A robot's ABS shell is lowered over its chassis by hand and must find its place at the front without anyone seeing in. There a 6 mm stud stands upright on a steel bracket whose flat top, 40 mm wide, lies 155 mm above the floor. Taking the stud as datum, the curved inside of the shell is 29 mm ahead, falling back to about 25 mm at 50 mm to either side; the wall is 4 mm thick and has two blind holes for 3 mm dowels, 25 mm to each side and 5 mm above the bracket's top. The part joins shell to stud. It bears down with up to 205 N: 30 N of shell weight, and 175 N when someone pushes the figure's back at the shoulder. 150 a year.

It has to cement to ABS, so it is ABS: a 10 mm plate, milled, whose outer edge follows the wall over a width of 100 mm. A laser would char ABS this thick, could set it alight and would give off poisonous fumes. That long edge keeps the cement's stress down. The load of 205 N at 29 mm bends the joint with 5.9 N m, or about 3.6 MPa over 100 x 10 mm, which should be tested. Two dowels, 8.4 mm deep in the plate, place it while the cement sets and help to carry.

Blind assembly settles the underside. A 90° funnel, 18 mm wide, catches a stud that is up to 6 mm off and leads it into a 7 mm hole; 4.5 mm of straight bore is left above it. Towards the inside the plate narrows to 50 mm, 14 mm past the stud, with rounded corners.

The part in build123d (millimetres):

```python
"""Shell anchor."""

import math
from bisect import bisect
from functools import cache
from itertools import accumulate
from build123d import *

FRONT, BACK = -1, 1
WALL = 4
DRAFT = 3  # of the flanks on their raised tools
FLANK = 10  # the forearms run back into the skirt at this draft
HOLLOW_R = 8  # between arms and trunk
HEM, COLLAR_TOP, NECK_R = 22, 1236, 57
TRUNK = [
    (0, 226, 226, 256, 2.25, 3), (HEM, 237, 236, 262, 2.25, 3), (70, 250, 246, 267, 2.2, 3), (160, 254, 249, 263, 2.2, 3),
    (210, 252, 247, 256, 2.2, 3), (267, 248, 243, 246, 2.2, 3), (450, 226, 217, 210, 2.15, 2.8), (600, 195, 181, 172, 2.15, 2.7), (730, 162, 146, 135, 2.15, 2.5),
    (820, 138, 124, 110, 2.2, 2.3), (885, 126, 108, 98, 2.4, 2.4), (930, 130, 114, 98, 2.4, 2.5), (1000, 141, 128, 102, 2.4, 2.6),
    (1050, 148, 127, 104, 2.5, 2.6), (1090, 152, 118, 103, 2.7, 2.7), (1150, 157, 92, 92, 2.9, 2.8), (1180, 160, 72, 74, 2.8, 2.8),
    (1196, 150, 61, 63, 2.4, 2.4), (1203, 116, 59, 60, 2.1, 2.1), (1211, 72, 58, 58, 2.1, 2.1), (1220, NECK_R, NECK_R, NECK_R, 2.1, 2.1),
    (1270, NECK_R, NECK_R, NECK_R, 2.1, 2.1)]
ARM = [
    (612, 0, 10, 160, 0), (634, 12, 38, 190, 0), (660, 34, 50, 193, 0), (700, 66, 55, 177, 10), (745, 100, 56, 154, 22),
    (800, 136, 56, 112, 30), (852, 168, 55, 70, 42), (910, 173, 53, 56, 50), (1020, 175, 52, 56, 56), (1110, 180, 55, 58, 58),
    (1158, 175, 52, 53, 53), (1181, 163, 44, 38, 38), (1193, 136, 32, 14, 14)]
STATIONS = [(0, 12), (110, 24), (220, 13), (560, 13), (600, 7), (1060, 8), (1130, 9), (1180, 5), (1197, 1.6), (1209, 1.8), (1222, 3), (1270, 8)]  # z, step to the next section
SCREEN_SEAT = (FRONT, 1121, 97, 25, 110, 68)
MIC_SEAT = (FRONT, 805, 123, 14, 44, 48)
PANEL_SEAT = (BACK, 415, 196, 13, 148, 164)
STOP_SEAT = (BACK, 700, 140, 16, 56, 52)
VENT_SEAT = (BACK, 1055, 82, 0, 110, 100)


def between(rows, z):
    """The sizes at height z, on smooth curves through the rows that never overshoot them."""
    k = min(max(bisect([r[0] for r in rows], z) - 1, 0), len(rows) - 2)
    rate = lambda i, c: (rows[i + 1][c] - rows[i][c]) / (rows[i + 1][0] - rows[i][0])

    def slope(i, c):
        p, q = rate(max(i - 1, 0), c), rate(min(i, len(rows) - 2), c)
        return 2 * p * q / (p + q) if p * q > 0 else 0

    h = rows[k + 1][0] - rows[k][0]
    t = min((z - rows[k][0]) / h, 1)
    return [(1 + 2 * t) * (1 - t) ** 2 * rows[k][c] + t * (1 - t) ** 2 * h * slope(k, c) + t * t * (3 - 2 * t) * rows[k + 1][c] + t * t * (t - 1) * h * slope(k + 1, c) for c in range(1, len(rows[0]))]


def tan(degrees):
    return math.tan(math.radians(degrees))


def eased(points):
    """Blends the corners of a run of points."""
    return [points[0], *((a + b * 2 + c) / 4 for a, b, c in zip(points, points[1:], points[2:])), points[-1]]


def trunk_at(z, side):
    """The trunk's half width at z, and its depth as a function of x."""
    half, *sizes = between(TRUNK, z)
    deep, full = sizes[side == BACK::2]
    return half, lambda x: deep * max(1 - (abs(x) / half) ** full, 0) ** (1 / full)


def figure_at(z, side):
    """The figure's half width at z, and its depth as a function of x: trunk and arms, less the flat seats."""
    half, trunk = trunk_at(z, side)
    edge, arm = half, lambda x: 0
    if ARM[0][0] < z < ARM[-1][0]:
        mid, wide, fore, aft = between(ARM, z)
        edge = max(half, mid + wide + max(fore - wide, 0) * tan(FLANK))
        crest, wide = (fore, wide) if side == FRONT else (aft, edge - mid if edge > half else wide)
        arm = lambda x: crest - min(crest, wide) * (1 - math.sqrt(max(1 - ((x - mid) / wide) ** 2, 0))) - max(abs(x - mid) - wide, 0) / tan(FLANK)
    seats = lambda x: [deep - (z - at) * tan(lean) + 0.7 * math.hypot(max(x - w, 0), max(abs(z - at) - h, 0)) for on, at, deep, lean, w, h in (SCREEN_SEAT, MIC_SEAT, PANEL_SEAT, STOP_SEAT, VENT_SEAT) if on == side]
    return edge, lambda x: max(min(trunk(x), *seats(abs(x))), arm(abs(x)), 0)


def filled(line):
    """The line (x, depth) with its hollows filled as by a rolling ball."""
    xs = [x for x, _ in line]
    reach = [[(k, math.sqrt(max(HOLLOW_R ** 2 - (xs[k] - x) ** 2, 0))) for k in range(bisect(xs, x - HOLLOW_R), bisect(xs, x + HOLLOW_R))] for x in xs]
    centres = [max(line[k][1] + h for k, h in near) for near in reach]
    return [(x, min(centres[k] - h for k, h in near) if x < xs[-1] - 3 * HOLLOW_R else deep) for (x, deep), near in zip(line, reach)]


def section_at(z, side, count=30):
    """Points round the front or back of the figure at z."""
    edge, depth = figure_at(z, side)
    line = filled([(x, depth(x)) for x in (edge * math.sin(math.pi * k / 600) for k in range(300))]) + [(edge, 0)]
    run, points = [0, *accumulate(math.dist(a, b) for a, b in zip(line, line[1:]))], []
    for k in range(count):
        i = bisect(run, s := run[-1] * k / count) - 1
        x, deep = (a + (b - a) * (s - run[i]) / (run[i + 1] - run[i]) for a, b in zip(line[i], line[i + 1]))
        points.append(Vector(x * (1 - tan(DRAFT) * deep / edge), side * deep, z))
    points.append(Vector(edge, 0, z))
    return [Vector(-p.X, p.Y, z) for p in points[:0:-1]] + points


@cache
def sections(side):
    """The figure's sections from hem to neck, blended, and carried on past the parting for the forming tool."""
    heights = [STATIONS[0][0]]
    while heights[-1] < COLLAR_TOP + 16:
        heights.append(heights[-1] + between(STATIONS, heights[-1])[0])
    rows = zip(*(eased(eased(column)) for column in zip(*(eased(section_at(z, side)) for z in heights))))
    past = lambda p, q: [p + Vector(math.copysign(k * tan(2 * DRAFT), p.X), -side * k, 0) for k in ((p - q).length, 15, 26)]
    return [[*past(r[0], r[1])[::-1], *r, *past(r[-1], r[-2])] for r in rows]


def lifted(rows, side, height):
    """The rows moved outward, square to their surface, by height(point)."""
    near = lambda run, k: (run[max(k - 1, 0)], run[min(k + 1, len(run) - 1)])
    out = []
    for i, row in enumerate(rows):
        below, above = near(rows, i)
        out.append([p - (near(row, j)[1] - near(row, j)[0]).cross(above[j] - below[j]).normalized() * (height(p) * side) for j, p in enumerate(row)])
    return out


def skin(rows, side, grow=0.0, floor=-32):
    """The loft through the rows, grown or shrunk all over, and closed by a floor at that depth from the parting."""
    first, *rows, last = lifted(rows, side, lambda p: grow)
    level = lambda end, row, how: [Vector(p.X, p.Y - side * max(floor, 0), sum(how(q.Z for q in r) for r in (end, row)) / 2) for p in end]
    run_in = lambda end, row: [[a + (b - a) * (k / 9) for a, b in zip(end, row)] for k in range(9)]  # keeps the loft's ends straight
    wires = []
    for points in [*run_in(level(first, rows[0], min), rows[0]), *rows, *run_in(level(last, rows[-1], max), rows[-1])[::-1]]:
        corners = [points[-1], *(Vector(p.X, side * floor, p.Z) for p in (points[-1], points[0])), points[0]]
        knots = [0] * 3 + list(range(len(points) - 2)) + [len(points) - 3] * 3
        wires.append(Wire([Edge.make_bspline(points, knots, 3), *(Edge.make_line(a, b) for a, b in zip(corners, corners[1:]))]))
    return Solid.make_loft(wires)


@cache
def trunk_skin(side, grow=0.0):
    return skin(sections(side), side, grow)


def on_skin(side, grow, start, way):
    """Where a line from inside the figure meets its skin, and the way out there."""
    return max(trunk_skin(side, grow).faces().sort_by(SortBy.AREA)[-1].find_intersection_points(Axis(start, way)), key=lambda hit: hit[0].dot(Vector(way)))


GLUE = 0.06  # half the cement line between anchor and wall
DOWEL_HOLE = 3.1
DOWEL_IN_ANCHOR = 8.4
ANCHORS = [(0, -216, -90), (207, 96, 10), (-207, 96, 170)]  # x and y of each stud, and the way to the wall
ANCHOR_Z, ANCHOR_T, ANCHOR_IN, ANCHOR_W, ANCHOR_PINS, ANCHOR_HOLE, ANCHOR_FUNNEL = 155, 10, -14, 100, (-25, 25), 7, 18


def anchor_plane(spot):
    x, y, turn = spot
    return Plane(Location((x, y, ANCHOR_Z), (0, 0, turn)))


@cache
def on_wall(spot, y):
    """The point of the skirt's inside that lies y to the side of an anchor's middle, as a plane whose z points inward."""
    plane = anchor_plane(spot)
    return Plane(on_skin(FRONT if spot[1] < 0 else BACK, -WALL, plane.from_local_coords((ANCHOR_IN, y, ANCHOR_T / 2)), plane.x_dir)[0], z_dir=-plane.x_dir)


spot = ANCHORS[0]

wall = lambda y: anchor_plane(spot).to_local_coords(on_wall(spot, y).origin).X
rim = [(round(wall(y) - 2 * GLUE, 2), y) for y in (k * ANCHOR_W / 4 for k in range(-2, 3))]
pins = [Plane((wall(y), y, ANCHOR_T / 2), z_dir=(1, 0, 0)) for y in ANCHOR_PINS]
with BuildPart() as block:
    with BuildSketch() as plan:
        with BuildLine():
            Spline(*rim)
            Polyline(rim[-1], (rim[-1][0] - 10, rim[-1][1]), (ANCHOR_IN, ANCHOR_W / 4), (ANCHOR_IN, -ANCHOR_W / 4), (rim[0][0] - 10, rim[0][1]), rim[0])
        make_face()
        fillet(plan.vertices().group_by(Axis.X)[0], 6)
    extrude(amount=ANCHOR_T, dir=(0, 0, 1))
    with Locations(Rot(180, 0, 0)):
        CounterSinkHole(ANCHOR_HOLE / 2, ANCHOR_FUNNEL / 2, ANCHOR_T, 90)
    with Locations(*pins):
        Hole(DOWEL_HOLE / 2, DOWEL_IN_ANCHOR)

result = block.part
```
